This is the wheel centre of a toy car that children assemble. It joins a soft tyre to a steel axle, and its outer face is the most visible part of the car, so it should look like a car wheel.

Datum: the wheel's inner edge, on the axle line.

1. Axle: plain 2 mm steel, ends chamfered 0.3 mm. It enters from the inner side and ends at 7 mm.
2. A collar of 5.5 mm diameter sits on the axle, against the datum.
3. Tyre: 11 mm wide, with a bore of 21.1 mm. Inside, midway, it has a recess 5.6 mm wide and 24.8 mm in diameter.
4. Torque from the axle is 33 mN·m. If a child twists the wheel by force, it should slip on the axle below 120 mN·m, to spare the gear teeth.
5. Load on the wheel: 22 N.
6. Pushed on by hand, no glue. 60,000 a year.

The wheel has to hold at 33 mN·m and let go before 120, on a smooth shaft. Three crush ribs do this: the bore guides the axle at 2.1 mm, and the ribs bite at 1.92 mm. Slip is estimated at 60 mN·m, to be tested. Polypropylene takes the ribs' pressure without cracking, but it is soft, so they are 5 mm long. The bore is blind at 7 mm; the axle is simply pushed until it stops.

The rim is 21.6 mm across, which stretches the tyre by 2.4%. A band 22.6 mm across and 5.6 mm wide fills the mouth of the tyre's recess and keeps it from walking off.

Five forked spokes, 2.4 mm thick, lie on a dished face, with five mock wheel nuts round the centre. The part is injection moulded. The mould halves meet at the band's outer edge, so rim and boss taper away from there and no slides are needed.

The part in build123d (millimetres):

```python
"""Hub. z runs outward from the inner edge of the rim. Five forked spokes on a dished face."""

import math
from build123d import *

SLIP_BORE, RIBS, RIB_BORE, RIB_W, RIB_L, RIB_RAMP = 2.1, 3, 1.92, 0.4, 3, 0.6
LEAD_IN = 0.3
DRAFT, BORE_DRAFT = math.tan(math.radians(1)), math.tan(math.radians(0.5))
WHEEL_W = 11
RIM_R, RIM_BORE_R, RIM_LIP_R = 10.8, 9.6, 9.8
BAND_R, BAND_W = 11.3, 5.6  # keeps the tyre on
HUB_PARTING = (WHEEL_W + BAND_W) / 2
HUB_FACE, HUB_DISH, SPOKE_T = 8.3, 1.4, 2.4
HUB_BOSS_R, HUB_BORE_L, HUB_RIB_L = 2.2, 7, 5  # polypropylene bears the ribs' load without cracking, but needs longer ones
FORKS, FORK_AT, FORK_OUTER, FORK_INNER = 5, 8.2, (6, 3.5), (3.5, 2.25)
HUB_CENTRE_R, LUG_AT, LUG_D = 4.6, 3.1, 1.3
HANGING = (Align.CENTER, Align.CENTER, Align.MAX)


def bore_section(low, high, bore, draft=0):
    """Half section of a bore for a 2 mm shaft that widens from its middle, with a lead-in at each end."""
    middle, mouth = (low + high) / 2, bore / 2 + draft * ((high - low) / 2 - LEAD_IN)
    with BuildSketch(Plane.XZ) as section:
        Polygon((0, low), (mouth + LEAD_IN, low), (mouth, low + LEAD_IN), (bore / 2, middle), (mouth, high - LEAD_IN), (mouth + LEAD_IN, high), (0, high), align=None)
    return section.sketch


def push_bore(length, rib_length=RIB_L):
    """The room in a bore that guides a shaft and grips it between ribs; z = 0 is the middle of both."""
    crest, root, half = RIB_BORE / 2, SLIP_BORE - RIB_BORE / 2, rib_length / 2
    with BuildPart() as rib:
        with BuildSketch(Plane.XZ):
            Polygon((crest, -half), (root, -half - RIB_RAMP), (root, half + RIB_RAMP), (crest, half), align=None)
        revolve(axis=Axis.Z, revolution_arc=math.degrees(RIB_W / crest))
    with BuildPart() as room:
        revolve(bore_section(-length / 2, length / 2, SLIP_BORE, BORE_DRAFT), Axis.Z)
        with PolarLocations(0, RIBS, 30):
            add(rib.part, mode=Mode.SUBTRACT)
    return room.part


def blind_push_bore(depth, rib_length=RIB_L):
    """Half of a push bore: the mouth lies on z = 0, and the ribs run to the floor."""
    with BuildPart() as room:
        with Locations((0, 0, depth)):
            add(push_bore(2 * depth, 2 * rib_length))
        split(bisect_by=Plane.XY.offset(depth), keep=Keep.BOTTOM)
    return room.part


band_low, edge = WHEEL_W - HUB_PARTING, (RIM_R + RIM_BORE_R) / 2
with BuildSketch() as spokes:
    with PolarLocations(FORK_AT, FORKS, -90):
        Ellipse(*FORK_OUTER)
        Ellipse(*FORK_INNER, mode=Mode.SUBTRACT)
    Circle(HUB_CENTRE_R)
    fillet([v for v in spokes.vertices() if abs(math.hypot(v.X, v.Y) - HUB_CENTRE_R) < 0.01], 0.25)
with BuildPart() as hub:
    with BuildSketch(Plane.XZ):  # the dished face
        Polygon((0, HUB_FACE), (LUG_AT + LUG_D, HUB_FACE), (edge, HUB_FACE + HUB_DISH), (edge, HUB_FACE + HUB_DISH - SPOKE_T), (LUG_AT + LUG_D, HUB_FACE - SPOKE_T), (0, HUB_FACE - SPOKE_T), align=None)
    revolve(axis=Axis.Z)
    extrude(spokes.sketch, WHEEL_W, mode=Mode.INTERSECT)
    with BuildSketch(Plane.XZ) as rim:  # the rim, and the boss for the axle
        Polygon((RIM_BORE_R + DRAFT * HUB_PARTING, 0), (RIM_R - DRAFT * band_low, 0), (RIM_R, band_low), (BAND_R - DRAFT * BAND_W, band_low), (BAND_R, HUB_PARTING),
                (RIM_R, HUB_PARTING), (RIM_R - DRAFT * band_low, WHEEL_W), (RIM_LIP_R, WHEEL_W), (RIM_BORE_R, HUB_PARTING), align=None)
        fillet([v for v in rim.vertices() if abs(v.X - RIM_R) < 0.01], 0.25)
        Polygon((0, 0), (HUB_BOSS_R, 0), (HUB_BOSS_R + DRAFT * HUB_BORE_L, HUB_BORE_L), (0, HUB_BORE_L), align=None)
    revolve(axis=Axis.Z)
    fillet([e for e in hub.edges().filter_by(GeomType.CIRCLE) if e.radius < LUG_AT and abs(e.arc_center.Z - HUB_FACE + SPOKE_T) < 0.01], 0.6)
    add(blind_push_bore(HUB_BORE_L, HUB_RIB_L), mode=Mode.SUBTRACT)
    with Locations((0, 0, HUB_FACE)):
        with PolarLocations(LUG_AT, FORKS, -90):  # mock wheel nuts
            Cone(LUG_D / 2 - 0.1, LUG_D / 2, 0.4, align=HANGING, mode=Mode.SUBTRACT)
        with PolarLocations(HUB_CENTRE_R - 0.8, FORKS, 90):  # a crease between each two forks
            Box(3.2, 0.35, 0.35, rotation=(45, 0, 0), mode=Mode.SUBTRACT)

result = hub.part
```
